- Shuts a sensor's rotor into its bore and parts the greased rotor from a dry circuit board.
- Datum: the housing's ledge, z = 0, on the rotor's axis; the rotor lies above.
- Seat: a 17 mm bore, open from below. The ledge runs from radius 6.5 to 7.0. Outside it, up to the bore's wall, a groove goes 0.4 mm up.
- The rotor's foot, 12.8 mm across, may rest on the plate. Its end play is counted from the ledge and must not depend on how the plate is fixed.
- A magnetic angle chip lies below, its top near z = -2; the magnet's field must reach it.
- Thrust from the rotor: 25 N downwards.
- Tight for the sensor's life, -40 to +95 °C.
- 300,000 a year.

The field has to pass, so a steel plate is out. PBT-GF30 like the housing's welds to it, in a grade that lets the laser through.

The disc is 16.8 mm across and 1 mm thick, which keeps it about 1 mm off the chip. A ring-shaped rib, 0.6 mm wide at 7.6 mm radius, stands 0.55 mm high in the 0.4 mm groove. The weld therefore melts 0.15 mm of it, until the plate's flat face meets the ledge. The ledge sets the rotor's end play, whatever the melt does. The groove has at least 0.3 mm of room on each side of the rib for flash.

The rib covers 29 mm², so 25 N of thrust puts less than 1 MPa on the weld.

One edge is cut flat at 8 mm from the axis. The mould's gate sits there, and its scar has 0.5 mm of room before the bore.

The model, in CadQuery:

```python
"""Closing plate. Here z = 0 is its lower face; the housing's ledge meets it at z = 1."""

import cadquery as cq

PLAY = 0.2  # of moulded pieces in their seats, on the diameter
PLATE_D = 17
PLATE_T = 1
WELD_W, WELD_H, WELD_MELT = 0.6, 0.4, 0.15  # a weld rib, and how much more of it melts away as its lid is set down
PLATE_FLAT = 8  # from the axis: it keeps the gate's scar off the bore
WELD_R = 7.6

# Parts the rotor's room from the board. Its rib melts until its face lies on the ledge, which sets the rotor's end play
plate = cq.Workplane("XY").circle((PLATE_D - PLAY) / 2).extrude(PLATE_T)
plate = plate.cut(
    cq.Workplane("YZ", origin=(PLATE_FLAT, 0, 0)).rect(PLATE_D, 4 * PLATE_T).extrude(PLATE_D)
)
rib = (
    cq.Workplane("XY", origin=(0, 0, PLATE_T))
    .circle(WELD_R + WELD_W / 2)
    .circle(WELD_R - WELD_W / 2)
    .extrude(WELD_H + WELD_MELT)
)
plate = plate.union(rib)

result = plate
```
